- Where a servo's lead leaves the case, this piece seals the opening, takes the pull and protects the wires from the edge.
- Datum: lead axis, x=0 in the wall's outer face, outwards positive.
- Case notch: 5.0 wide, 2.8 high, lower corners R0.5, upper ones square, through a 0.8 wall. It is closed from above when the case is screwed together.
- Lead: three wires of Ø1.1 side by side at 1.1 pitch, joined by thin webs.
- Outside, stand out no more than 3 mm, or the servo won't go through its tray. It goes in tilted, lead first, as the opening is only 1.5 longer than the case.
- Inside, 7 mm of width is free between two posts. The board lies 2.4 below the lead axis and the potentiometer 2.1 above it.
- Splashes, dust, grease, −10 to 50 °C.
- 50,000 a year.

Sealing and clamping come from the same squeeze, so the piece is rubber, and nitrile because grease is about. It is pressed in a mould round a flat core shaped like the three wires.

The neck in the wall is 5.4 × 3.2, 0.2 larger than the notch on every side. Above and below the wires there is 1.05 of rubber, so closing the case squeezes it by about a fifth. That grips the lead and fills the notch.

A flange on each side of the wall, 6.2 × 4, overlaps the notch by 0.6. The inner one stops the sleeve being pulled out, and the outer one covers the gap. They are 0.8 and 0.9 thick. The inner one clears the potentiometer by 0.1 and the board by 0.4, so it can't be made higher.

Outside, a nose runs on for 1.7, so the wires bend in rubber and not at the wall. The whole stands out 2.6, within the limit.

CAD program (build123d, mm):

```python
"""Lead sleeve. Its origin lies on the lead, in the outer face of the end wall."""

from math import radians, tan
from build123d import *

LOW_SEAM = 6.7
WALL, DRAFT = 0.8, 0.5
LEAD_IN = 0.3
WIRE_D = 1.1
SLEEVE_Z = 5.3
SLEEVE_FLANGE_W, SLEEVE_FLANGE_H, SLEEVE_FLANGE_T = 6.2, 4, 0.9
SLEEVE_NECK_W, SLEEVE_NOSE_L, SLEEVE_R = 5, 1.7, 0.5
SLEEVE_NECK_H = 2 * (LOW_SEAM - SLEEVE_Z)
SLEEVE_NIP = 0.2  # on each side: the notch squeezes the rubber by a fifth, and so clamps the lead


def lean(height):
    """How far a drafted wall leans in over that height."""
    return height * tan(radians(DRAFT))


def sleeve_plan(width, height, x):
    with BuildSketch(Plane.YZ.offset(x)) as plan:
        RectangleRounded(width, height, SLEEVE_R)
    return plan.sketch


def lead_plan(x):
    """The section of the flat lead: three wires and the webs between them."""
    with BuildSketch(Plane.YZ.offset(x)) as plan:
        with GridLocations(2 * WIRE_D, 0, 2, 1):
            Circle(WIRE_D / 2)
        Rectangle(2 * WIRE_D, WIRE_D / 2)
        Circle(WIRE_D / 2)
    return plan.sketch


groove = WALL + lean(LOW_SEAM)
with BuildPart() as sleeve:
    extrude(sleeve_plan(SLEEVE_NECK_W, SLEEVE_NECK_H, 0), SLEEVE_FLANGE_T + SLEEVE_NOSE_L)
    fillet(sleeve.edges().group_by(Axis.X)[-1], LEAD_IN)
    extrude(sleeve_plan(SLEEVE_FLANGE_W, SLEEVE_FLANGE_H, 0), SLEEVE_FLANGE_T)
    extrude(sleeve_plan(SLEEVE_NECK_W + 2 * SLEEVE_NIP, SLEEVE_NECK_H + 2 * SLEEVE_NIP, 0), -groove)
    extrude(sleeve_plan(SLEEVE_FLANGE_W, SLEEVE_FLANGE_H, -groove), -WALL)
    extrude(lead_plan(0), SLEEVE_FLANGE_T + SLEEVE_NOSE_L, both=True, mode=Mode.SUBTRACT)

result = sleeve.part
```
